Model builders hook pushrods to this arm on a micro servo's output, with 1 mm wire or ball links, at radii from about 5 to 13 mm, 10.5 included, along two lines at right angles. With z = 0 at the horn's foot, the output shaft has 21 serrations, 4.6 mm over the tips and 4.1 at the roots, and ends at z = 2.2; a 2 x 5 mm screw with a head 4.3 across must reach 4 mm into it, and the servo's turret, 11.6 across, lies at z = -0.2. Stall torque is 0.216 N m, which is 16.6 N at 13 mm. The horn is pulled off and refitted by hand, outdoors, and 100,000 are needed yearly.

A cross gives both lines of holes for less plastic than a full disc of this reach. It is moulded in plain nylon, tough enough to be pressed onto the serrations again and again.

The arms are 4.2 wide and 1.9 thick, 29.2 mm over the long pair and 24.8 over the short. A link at 13 mm bends the section through the innermost hole by 16.6 x 7.5 = 125 N mm, about 23 MPa, and R3 blends strengthen the crossing. Holes are 2.5 mm apart, from 5.5 on the long arms and from 6 on the short, so the two lines offer different radii. They are 1.1 mm, because 1 mm, the wire's own size, would leave it no play to turn in; none may come out under 1.05. A ball link's stud is thicker, and the builder drills its hole out to suit.

The hub is 6.8 across and lifts the arms 2.3 mm above the turret, room for a link's tail. Its socket is 2.2 deep and slightly tight on the flanks. Above it 1 mm of nylon lies under the screw's head, which sits in a rimmed recess.

CAD program (CadQuery, mm):

```python
"""Large cross horn."""

from math import cos, pi, sin
import cadquery as cq

ROOT_R = 0.3  # in the mouldings' inside corners
LEAD_IN = 0.3
BORE_LEAD_IN = 0.1
SPLINE_TEETH = 21
SPLINE_D = 4.6
SPLINE_ROOT_D = 4.1
SPLINE_PLAY, SPLINE_GRIP = 0.04, 0.025  # a horn's socket clears tips and roots, and is narrowed to bear 0.01 tight on each flank
HORN_H = 4
LARGE_HUB_D = 6.8
HORN_RECESS_D, HORN_RECESS_H, HORN_BORE, HORN_HOLE_D, HORN_EDGE_R, HORN_DRAFT = 4.4, 0.8, 2.1, 1.1, 0.2, 1  # 1 mm wire turns in the link holes
HORN_RIM_D, HORN_RIM_H, HORN_RIM_DRAFT = 5.6, 0.5, 15
SOCKET_H = 2.2
LARGE_ARMS = ((12.4, (6, 8.5, 11)), (14.6, (5.5, 8, 10.5, 13)))
LARGE_W, LARGE_T, LARGE_BLEND = 4.2, 1.9, 3


def level(z):
    return cq.Workplane("XY", origin=(0, 0, z))


def polar(radius, angle):
    return radius * cos(angle), radius * sin(angle)


def spline_points(play=0, grip=0):
    """The 21-tooth serration that carries a horn; play widens its diameters, and grip narrows each flank."""
    step = 2 * pi / SPLINE_TEETH
    tooth = ((SPLINE_ROOT_D, -1, 0.4), (SPLINE_D, -1, 0.12), (SPLINE_D, 1, 0.12), (SPLINE_ROOT_D, 1, 0.4))
    return [polar((d + play) / 2, k * step + side * (part * step - 2 * grip / d)) for k in range(SPLINE_TEETH) for d, side, part in tooth]


def cross_sketch(arms, width, blend):
    """Two round-ended bars, blended where they cross."""
    outline = cq.Sketch()
    for (length, _), angle in zip(arms, (0, 90)):
        outline = outline.slot(2 * length - width, width, angle=angle)
    corners = cq.selectors.BoxSelector((-width, -width, -1), (width, width, 1))
    return outline.clean().reset().vertices(corners).fillet(blend).reset()


plate = cross_sketch(LARGE_ARMS, LARGE_W, LARGE_BLEND)
thickness = LARGE_T
hub_d = LARGE_HUB_D
holes_x = LARGE_ARMS[0][1]
holes_y = LARGE_ARMS[1][1]
underside = HORN_H - thickness

part = level(underside).placeSketch(plate).extrude(thickness, taper=HORN_DRAFT)
part = part.faces(">Z").edges().fillet(HORN_EDGE_R)

hub = level(underside).circle(hub_d / 2).extrude(-underside, taper=HORN_DRAFT)
hub_root = cq.selectors.BoxSelector(
    (-hub_d / 2 - 0.1, -hub_d / 2 - 0.1, underside - 0.1),
    (hub_d / 2 + 0.1, hub_d / 2 + 0.1, underside + 0.1),
    boundingbox=True,
)
part = part.union(hub).edges(hub_root).fillet(ROOT_R)

socket = level(0).polyline(spline_points(SPLINE_PLAY, SPLINE_GRIP)).close().extrude(SOCKET_H)
lead_in = cq.Solid.makeCone(SPLINE_D / 2 + BORE_LEAD_IN, SPLINE_D / 2 - LEAD_IN, LEAD_IN + BORE_LEAD_IN)
part = part.cut(socket).cut(cq.Workplane(obj=lead_in))

rim = level(HORN_H).circle(HORN_RIM_D / 2).extrude(HORN_RIM_H, taper=HORN_RIM_DRAFT)
rim_root = cq.selectors.BoxSelector(
    (-HORN_RIM_D / 2 - 0.1, -HORN_RIM_D / 2 - 0.1, HORN_H - 0.1),
    (HORN_RIM_D / 2 + 0.1, HORN_RIM_D / 2 + 0.1, HORN_H + 0.1),
    boundingbox=True,
)
part = part.union(rim).edges(rim_root).fillet(HORN_EDGE_R)

result = (
    part.faces(">Z")
    .workplane(origin=(0, 0, 0))
    .cboreHole(HORN_BORE, HORN_RECESS_D, HORN_RIM_H + HORN_RECESS_H)
    .pushPoints([(side * r, 0) for r in holes_x for side in (1, -1)] + [(0, side * r) for r in holes_y for side in (1, -1)])
    .hole(HORN_HOLE_D)
)
```
